- Needed: 200 a year, four in each machine.
- Job: let an M8 eye bolt be tightened across a hollow frame rail without squeezing the rail flat, and close the hole against water. Two of the four only close holes.
- Rail: 40 mm square aluminium tube, 2.5 mm wall, already welded and painted.
- Holes, on one axis: 12.2 mm in one wall, 9 mm in the wall opposite. The piece goes in by the larger hole and must end flush there, under a 1.5 mm cover sheet and the eye's 20 mm collar. The nut bears on the opposite wall.
- The eye hangs a hose that pulls with 40 N. Tightening the bolt is the larger load.
- Outdoors, in spray.

The bolt's clamping force should go straight from the eye's collar to the far wall, so this is a plain tube in compression. Outside diameter is 12 mm, which slips through the 12.2 mm hole and leaves a thin gap for retaining compound. The 9 mm bore matches the smaller hole, so the 1.5 mm wall of the tube lands on solid metal round it. That end face gets compound too, or water in the bore would creep under it into the rail.

Length is the rail's 40 mm less one 2.5 mm wall: 37.5 mm. Seated on the inside of the far wall, it ends flush with the near one.

Stock 12 x 1.5 tube in 6061-T6 needs only sawing and a 0.3 mm chamfer outside each end, which helps it find the hole. Anodising suits it to the wet rail, and being aluminium it makes no galvanic pair with it.

The model, in CadQuery:

```python
"""Rail liner."""

import cadquery as cq

LINER_OVER, LINER_WALL, LINER_BEVEL = 4, 1.5, 0.3  # where a bolt crosses a tube, a liner goes in through one wall and seats on the other
TUBE, RAIL_WALL = 40, 2.5  # the heavy bars take mast and strut, and the rails carry them


def liner(d, width, wall):
    return (
        cq.Workplane("XY")
        .circle((d + LINER_OVER) / 2)
        .extrude(width - wall)
        .faces("<Z or >Z")
        .edges()
        .chamfer(LINER_BEVEL)
        .faces(">Z")
        .workplane()
        .hole(d + LINER_OVER - 2 * LINER_WALL)
    )


result = liner(8, TUBE, RAIL_WALL)  # bolt, the tube's width, its wall
```
